- Job: seal a robot's vacuum gripper against the work and carry it.
- Datum: the holder's face, with distances measured downward along the axis.
- A washer fills the first 1.6 mm. The relaxed gripping plane lies at 12.5 mm.
- On the axis, a hollow M6 screw enters from below. Shank 8 mm long; head 9 mm across, 2.5 mm high. At least 2 mm of thread must pass the datum before tightening; a stop in the holder limits the squeeze.
- Outside diameter at the gripping end: 20 mm relaxed, below 25 mm when flattened.
- Work: balls from 30 mm diameter, and flat goods slanting up to 5°.
- Load: 4.7 N axial pull at -60 kPa.
- Surroundings: bare fruit, -30 °C, brief contact at 150 °C. No dark marks.
- 50,000 a year, with a modest tooling budget.

The work needs a soft edge that a ball meets before anything else. I use unpigmented silicone of 50 Shore A for the temperature range and clean contact, compression moulded in two plates to keep tooling cheap.

- Height is 12.5 - 1.6 = 10.9 mm.
- The lip's end face is only 0.4 mm wide, so the sealing edge keeps 19.3 mm of the 20 mm allowed.
- The hollow is 3 mm deep with a 13 mm roof. Its cone rises at 43.6°, steeper than a 30 mm ball's 40° at the edge, so the lip touches first.
- A 4 mm web leaves 8 - 1.6 - 4 = 2.4 mm of thread.
- The 10 mm pocket clears the head by 0.5 mm all round and hides it 1.4 mm above the roof. The 6 mm bore fits the shank closely.
- The 14.7 mm neck leaves 2.35 mm of wall round the pocket.
- A 0.2 mm upright rim band puts the mould's parting line 0.4 mm above the sealing edge.

The part in FreeCAD (millimetres):

```python
"""Cup.

Z = 0 is the relaxed gripping plane and Z points up to the holder, whose face lies at Z = 12.5.
"""

import FreeCAD as App
import Part
from FreeCAD import Vector
from math import cos, radians, sin, tan

HEIGHT = 10.9           # 12.5 mounted, with the holder's 1.6 washer
NECK_D = 14.7
SHOULDER_R = 2
MOUTH_R = 0.2           # fine round at the bore's mouth, with the mould's seam at its foot
LIP_D = 20
LIP_T = 0.4             # end face of the lip, square to the flank
RIM_H = 0.2             # upright band round the lip, with the mould's seam at its top
SKIRT_ANGLE = 30        # flank, from the axis
ROOT_R = 2              # blend of neck and skirt
HOLLOW_DEPTH = 3        # also the skirt's full stroke: flat work stops on the roof
ROOF_D = 13             # the lip meets a 30 mm ball before cone or roof do
ROOF_R = 1              # blend where the skirt bends
BORE_D = 6              # takes the M6 shank, size on size
WEB_T = 4               # seals under the screw's head; the holder sets the squeeze
POCKET_D = 10           # takes the screw's head
POCKET_R = 0.5          # corner and mouth of the pocket
LEAD_IN = 0.3           # for the screw's tip
RIM_Z = LIP_T * sin(radians(SKIRT_ANGLE))                   # foot of the rim band
FLANK_Z = RIM_Z + RIM_H                                     # foot of the flank, the parting line
SEAL_D = LIP_D - 2 * LIP_T * cos(radians(SKIRT_ANGLE))      # the edge that lands on the work
ROOT_Z = FLANK_Z + (LIP_D - NECK_D) / 2 / tan(radians(SKIRT_ANGLE))
SEAT_Z = HEIGHT - WEB_T


def corner(shape, diameter, z):
    """The round edge of a turned shape at that diameter and height."""
    return [e for e in shape.Edges
            if isinstance(e.Curve, Part.Circle)
            and abs(e.Curve.Radius - diameter / 2) < 1e-4
            and abs(e.Curve.Center.z - z) < 1e-4][0]


# Half section, from the sealing edge up the outside and back down the inside
section = [(SEAL_D, 0), (LIP_D, RIM_Z), (LIP_D, FLANK_Z), (NECK_D, ROOT_Z), (NECK_D, HEIGHT),
           (BORE_D, HEIGHT), (BORE_D, SEAT_Z), (POCKET_D, SEAT_Z), (POCKET_D, HOLLOW_DEPTH),
           (ROOF_D, HOLLOW_DEPTH), (SEAL_D, 0)]
profile = Part.Face(Part.makePolygon([Vector(d / 2, 0, z) for d, z in section]))
cup = profile.revolve(Vector(0, 0, 0), Vector(0, 0, 1), 360)

# Neck and skirt
cup = cup.makeFillet(SHOULDER_R, [corner(cup, NECK_D, HEIGHT)])
cup = cup.makeFillet(ROOT_R, [corner(cup, NECK_D, ROOT_Z)])

# Suction hollow and head pocket
cup = cup.makeFillet(ROOF_R, [corner(cup, ROOF_D, HOLLOW_DEPTH)])
cup = cup.makeFillet(POCKET_R, [corner(cup, POCKET_D, z) for z in (HOLLOW_DEPTH, SEAT_Z)])

# Bore through the web
cup = cup.makeChamfer(LEAD_IN, [corner(cup, BORE_D, SEAT_Z)])
cup = cup.makeFillet(MOUTH_R, [corner(cup, BORE_D, HEIGHT)])

result = cup
Part.show(result)
```
